- A fixed stub axle, on which the undriven side of a dental mill's tilting frame rocks ±22°.
- Distances run from the face of the aluminium support that holds it.
- Support: 8.00 mm hole, 12 mm deep. Its centre is 10 mm below the support's top edge and 12 mm above a window.
- Frame: carries a ball bearing with 8 mm bore, at 8.5 to 14.5; its inner ring is 11.5 mm across. The frame's wall starts at 10 and is 14 mm thick, with a film over its far side.
- Wave spring, 8.5 x 11 mm, 1.5 mm high as fitted, presses on the inner ring with 20 N and needs a seat behind it. The ring must be able to slide.
- Radial load: about 50 N, from half the frame's weight and the cutting force.
- Surroundings: abrasive dust, 40 °C.
- 1,000 a year, one per machine.

Everything here is round and on one line, so it is turned from stainless 303, with both fitted diameters ground.

- The shank is 8.02 mm, pressed into the 8.00 mm hole. It is 10 mm long, so it cannot touch the bottom before the collar seats. A short taper starts it straight.
- The collar, 26 mm across and 3 mm thick, is there to set it square to the support. It has two flats, 20 mm apart, which lie level: the upper one is flush with the support's top edge, and the lower one stays 2 mm above the window.
- A groove in the shank beside the collar, 1 mm wide and 7.6 mm across, lets the collar seat. A grinding wheel cannot reach into a square corner, and the radius left there would ride on the hole's edge.
- An 11 mm shoulder ends at 7. It backs the whole spring and stays below the inner ring's 11.5 mm.
- The journal is 7.99 mm, so the spring can push the bearing along it. It ends at 16, 1.5 mm past the bearing and 8 mm short of the film.
- The highest bending is in the groove, 1 mm inside the hole: 50 x 12.5 / 43.1 = 14.5 MPa, which is low. The bearing's bore sets the diameter.

The part in CadQuery (millimetres):

```python
"""Idle trunnion."""

import cadquery as cq

PRESS = 0.02
BASE_X = (-130, 171)
LEFT_X = (BASE_X[0], -100)
FRAME_X = 90
JOURNAL_D = 8
FLANGE_T = 1.5
SHOULDER_D = 11
JOURNAL_FIT = 0.01
WAVE_GAP = 1.5
COLLAR_D = 26
COLLAR_FLATS = 20
COLLAR_T = 3
SHANK_L = 10
SHANK_GROOVE_D = 7.6  # beside the collar, where the grinding wheel runs out
SHANK_GROOVE_W = 1
IDLE_SHOULDER = -FRAME_X - FLANGE_T - WAVE_GAP - LEFT_X[1]
IDLE_END = IDLE_SHOULDER + 9
LEAD = 0.5  # chamfer on shaft ends


def turned(profile):
    """A body of revolution about z from its (diameter, z) corners."""
    return (
        cq.Workplane("XZ")
        .polyline([(d / 2, z) for d, z in profile])
        .close()
        .revolve(360, (0, 0, 0), (0, 1, 0))
    )


def journal(root, shoulder, end, stock=0):
    """From its end inward: a seat on which a 698 bearing floats, and its shoulder."""
    d = JOURNAL_D - JOURNAL_FIT + 2 * stock
    return [(d - 2 * LEAD, end), (d, end - LEAD), (d, shoulder), (SHOULDER_D, shoulder), (SHOULDER_D, root)]


shank = JOURNAL_D + PRESS
trunnion = turned([
    (0, IDLE_END), *journal(COLLAR_T, IDLE_SHOULDER, IDLE_END), (COLLAR_D, COLLAR_T), (COLLAR_D, 0),
    (SHANK_GROOVE_D, 0), (SHANK_GROOVE_D, -SHANK_GROOVE_W), (shank, -SHANK_GROOVE_W),
    (shank, 1 - SHANK_L), (shank - LEAD, -SHANK_L), (0, -SHANK_L),
]).intersect(cq.Workplane("XY").box(COLLAR_D + 1, COLLAR_FLATS, 4 * IDLE_END))

result = trunnion
```
